Design the right-hand side plate of an underwater arm's shoulder. Use the slewing axis as x = 0 (x forward) and the turret's underside as z = 0.

The plate lies against the turret's flank, 62 mm from the arm's middle. Hoses pass 87 mm from the middle, so nothing may stand out that far. The turret offers M12 threads at x = 44, z = 46, 75 and 104, and 16 mm dowels at x = 46, z = 21 and 129.

It holds one end of two 25 mm pins, with end caps of 36 × 6 mm: the shoulder's at (130, 106) and the lift cylinder's at (145, −19). Each presses with up to 25 kN. At stall the arm turns the two side plates on the turret with 6.1 kN m together.

Below z = 0 a fixed cover of 90 mm radius stands round the axis. Behind x = 20, above z = 110, a valve pod stands out 1.5 mm past the turret's flank. Sea water; six a year.

This is a flat piece with precise holes: laser-cut from 20 mm 6061-T6, then faced to 18 mm, drilled and reamed on a mill.

The pin caps sink 6 mm into the outer face, which keeps it smooth for the hoses at 80 mm from the middle. That leaves 12 mm for each pin to bear on: 25,000 / (25 × 12) = 83 MPa.

Half the stall moment goes through this plate to the dowels, 108 mm apart: 3.05 kN m / 0.108 m = 28 kN each, or 98 MPa over 16 × 18 mm. The dowels place the plate and take the shear. Three countersunk M12 screws hold it on.

The outline follows the pins, with a radius of 46 mm at the shoulder and 32 mm at the cylinder. The lower lobe hangs 51 mm below the turret, but only ahead of x = 92, so it clears the fixed cover as the arm slews.

CAD program (CadQuery, mm):

```python
"""Right turret cheek, on the -y side. Here z counts from the bottom of the vehicle's frame: the turret's underside, the brief's z = 0, is at z = 324."""

import math
import cadquery as cq

m12_hole = 13.5
sunk_head = 2.24  # ISO 10642 head over thread diameter
shim_t = 0.5  # peeled at assembly, to set the bearings' end play
deck_z = 150
pedestal_t = 20
pin_d = 25
pin_head = 36
pin_seat = 6
dowel_d = 16  # dowels take the shear of the screwed joints at the arms' roots
base_z = deck_z + pedestal_t
starboard_shoulder = (130, 430)
azimuth_vane_length = 44
azimuth_bearing_w = 23
vane_wall = 7
resolver_l = 6
azimuth_gland_l = 9
link_w = 120
azimuth_floor = 4
azimuth_cover_t = 20
azimuth_case_l = azimuth_vane_length + resolver_l + 2 * (vane_wall + azimuth_bearing_w + azimuth_gland_l)
azimuth_top = base_z + azimuth_floor + azimuth_case_l + shim_t
turret_z = azimuth_top + azimuth_cover_t + 1.5
turret_screws = [(44, z) for z in (370, 399, 428)]
turret_dowels = [(46, 345), (46, 453)]
turret_y, turret_w = link_w / 2 + 2, 160
starboard_ram_head = (145, 305)


def tangent(p, r, q, s):
    """Ends of the line from circle (p, r) to circle (q, s), with both circles on its left."""
    da, db = q[0] - p[0], q[1] - p[1]
    way = math.atan2(db, da) + math.asin((r - s) / math.hypot(da, db))
    a, b = math.sin(way), -math.cos(way)
    return (p[0] + r * a, p[1] + r * b), (q[0] + s * a, q[1] + s * b)


def make_right_turret_cheek():
    face = turret_w / 2
    foot, root, top = (21, turret_z + 1), (95, turret_z + 1), (21, 474)
    _, ram_start = tangent(root, 0, starboard_ram_head, 32)
    ram_end, shoulder_start = tangent(starboard_ram_head, 32, starboard_shoulder, 46)
    shoulder_end, _ = tangent(starboard_shoulder, 46, top, 0)
    cheek = (
        cq.Workplane("XZ", origin=(0, -turret_y, 0))
        .moveTo(*foot)
        .lineTo(*root)
        .lineTo(*ram_start)
        .tangentArcPoint(ram_end, relative=False)
        .lineTo(*shoulder_start)
        .tangentArcPoint(shoulder_end, relative=False)
        .lineTo(*top)
        .close()
        .extrude(face - turret_y)
    )
    for (a, b), r in ((foot, 8), (root, 15), (top, 12)):
        middle = (a, -(turret_y + face) / 2, b)
        cheek = cheek.edges("|Y").edges(cq.selectors.NearestToPointSelector(middle)).fillet(r)

    outside = cq.Plane(origin=(0, -face, 0), xDir=(1, 0, 0), normal=(0, -1, 0))
    return (
        cheek.copyWorkplane(cq.Workplane(outside))
        .pushPoints([starboard_shoulder, starboard_ram_head])
        .cboreHole(pin_d, pin_head + 1, pin_seat)
        .copyWorkplane(cq.Workplane(outside))
        .pushPoints(turret_screws)
        .cskHole(m12_hole, sunk_head * 12, 90)
        .copyWorkplane(cq.Workplane(outside))
        .pushPoints(turret_dowels)
        .hole(dowel_d)
    )


result = make_right_turret_cheek()
```
